The foot of a robot's turning column sits on a slewing ring. The datum is the ring's axis and its top face. The ring has a 336 mm bore and eight M6 threads on a 360 mm circle, the first at 22.5° from the deck's side. On top stand a 60 mm square aluminium tube and four 4 mm aluminium ribs on its diagonals, which reach 235 mm from the axis. A slip ring hangs from below: its 35 mm body passes up through the middle, and its flange has four 4.5 mm holes on a 52 mm circle. A fixed cover, whose inner edge is at 216 mm radius, lies 1.5 mm below the ring's face; dust must not fall straight into that gap. The worst tipping moment is about 143 N m. One per robot, 1,000 a year.

Tube and ribs are aluminium, so the disc is too, and the column becomes one weldment. 5052-H32 welds well and owes none of its strength to heat treatment. The blank is laser-cut from 8 mm plate.

Welding distorts the plate, and a slewing ring needs a flat seat. After welding, 1.5 mm is faced off the underside outside a diameter of 335.8 mm. The raised middle then centres the column in the 336 mm bore, and 6.5 mm remains over the ring.

The diameter is 472 mm. That gives the ribs' ends 1 mm of plate beyond them, and overlaps the fixed cover by 20 mm against dust.

Eight countersunk M6 screws pass between the ribs. At 143 N m the most loaded one sees 4 × 143/(8 × 0.36) = 199 N. A 36 mm hole clears the slip ring, and four tapped M4 holes hold its flange.

The model, in CadQuery:

```python
"""Disc. z = 0 is the underside of its raised middle, 1.5 mm below the ring's top face; x points to the deck's side."""

from math import cos, radians, sin
import cadquery as cq

DISC_R = 236
DISC_PCD = 360
BLANK_T, FACING = 8, 1.5  # the disc is faced after welding
CABLE_WAY = 36
RING_RACE = 335
RACE_GAP = 1
DISC_PILOT = RING_RACE + RACE_GAP - 0.2
SLIP_PCD = 52
CLEAR = {3: 3.4, 4: 4.5, 5: 5.5, 6: 6.6, 8: 9}
SINK = 2.24  # ISO 10642 head, in screw diameters


def polar(radius, angle):
    return radius * cos(radians(angle)), radius * sin(radians(angle))


def circle_of(diameter, count, start=0.0):
    return [polar(diameter / 2, start + 360 * k / count) for k in range(count)]


DISC_SCREWS = circle_of(DISC_PCD, 8, 22.5)
SLIP_SCREWS = circle_of(SLIP_PCD, 4, 45)


def make_disc():
    return (
        cq.Workplane("XY")
        .circle(DISC_PILOT / 2)  # centres the column in the outer race
        .extrude(FACING)
        .faces(">Z")
        .workplane()
        .circle(DISC_R)
        .extrude(BLANK_T - FACING)
        .faces(">Z")
        .workplane()
        .hole(CABLE_WAY)
        .pushPoints(SLIP_SCREWS)
        .hole(4)
        .pushPoints(DISC_SCREWS)
        .cskHole(CLEAR[6], SINK * 6, 90)
    )


result = make_disc()
```
